Holds one end of the polyurethane band that seals a slotted air cylinder from inside, and supports the band where the barrel begins. Distances in mm: x from the end cap's inner face, positive into the barrel; z from the band's back.

- Band: two lips stand 2.2 high on its back, 4.6 apart.
- Cap: a pocket reaches to x -15, its roof at z 2.6 and its floor at z -2.4, which is 0.2 below the band's underside. An M3 set screw comes down through the roof at x -10.5.
- Barrel: above the band is a gallery 9.2 wide, from z 2 to 3.5; above that a slot 7 wide, up to z 5.7.
- In the slot, the carriage's parts run beyond x 20.
- The band may pull with up to 130 N.
- Air at up to 26 bar pushes the band upward. It must not lift over the cap's seal, at x 3.5, or in the cushion chamber behind it.

Two per cylinder, 6,000 a year.

One small piece has two jobs here, so it gets a tail for gripping and a tongue for backing. The body is 4 mm wide and lies between the band's lips.

The tail reaches 13.5 mm into the pocket. The set screw bears in a notch on its top and drives four teeth, 0.8 mm high, into the band. Their steep sides face the band's end, so a pull digs them in. I estimate that they hold about 240 N against the 130 N asked; a pull test must confirm it.

The tongue runs 16 mm into the barrel, 0.1 mm above the band. Two wings, 8.9 mm across, lie in the gallery. Under pressure they bear on the shoulders beside the 7 mm slot, overlapping by 0.95 mm a side.

Zinc die casting forms teeth and wings sharply with no machining, which suits 6,000 a year. The mould parts in the middle plane.

The part in CadQuery (millimetres):

```python
"""Band anchor."""

import cadquery as cq

THROAT_FROM = 2.2
GALLERY_W = 9.2
GALLERY_TO = 5.7
INNER_BAND_T = THROAT_FROM
CAP_L = 28
ANCHOR_SCREW_X = 17.5
DRAFT = 0.6
ANCHOR_W, ANCHOR_PLAY, ANCHOR_H = 4, 0.1, 4.6
TAIL_L, TAIL_H, NOTCH_L, NOTCH_H = 13.5, 2, 3.6, 1.6
TEETH, TOOTH_FROM, TOOTH_PITCH, TOOTH_H = 4, -11.6, 1.6, 0.7  # with the band on the pocket's floor they bite 0.5
TONGUE_L, WING_FROM, WING_W, WING_T = 16, 3, GALLERY_W - 0.3, 1.1

notch = ANCHOR_SCREW_X - CAP_L
teeth = [corner for x in (TOOTH_FROM + k * TOOTH_PITCH for k in range(TEETH))  # steep toward the band's end, so that its pull digs them in
         for corner in ((x - 0.1, ANCHOR_PLAY, 0), (x, -TOOTH_H, 0), (x + 0.3, -TOOTH_H, 0), (x + TOOTH_PITCH - 0.5, ANCHOR_PLAY, 0))]
side_view = [(-TAIL_L, ANCHOR_PLAY, 0.4), *teeth, (TONGUE_L, ANCHOR_PLAY, 1), (TONGUE_L, ANCHOR_H, 1), (0, ANCHOR_H, 0.4), (0, TAIL_H, 0.5),
             (notch + NOTCH_L / 2, TAIL_H, 0), (notch + NOTCH_L / 2, NOTCH_H, 0), (notch - NOTCH_L / 2, NOTCH_H, 0), (notch - NOTCH_L / 2, TAIL_H, 0),
             (-TAIL_L, TAIL_H, 0.6)]

anchor = cq.Workplane("XZ").polyline([(u, v) for u, v, _ in side_view]).close().extrude(ANCHOR_W / 2, both=True)
for u, v, radius in side_view:
    if radius:
        anchor = anchor.edges(cq.selectors.NearestToPointSelector((u, 0, v))).fillet(radius)

wing_l = TONGUE_L - WING_FROM - 1
wing_top = GALLERY_TO - INNER_BAND_T - ANCHOR_PLAY
wing = (
    cq.Workplane("XZ", origin=(WING_FROM + wing_l / 2, -ANCHOR_W / 2, wing_top - WING_T / 2))
    .placeSketch(cq.Sketch().rect(wing_l, WING_T).vertices().fillet(0.4))
    .extrude((WING_W - ANCHOR_W) / 2, taper=DRAFT)
)
anchor = anchor.union(wing).union(wing.mirror("XZ"))

# the roots of both wings
anchor = anchor.edges(
    cq.selectors.BoxSelector(
        (WING_FROM - 0.1, -ANCHOR_W / 2 - 0.1, wing_top - WING_T - 0.1),
        (WING_FROM + wing_l + 0.1, ANCHOR_W / 2 + 0.1, wing_top + 0.1),
    )
).fillet(0.3)

result = anchor
```
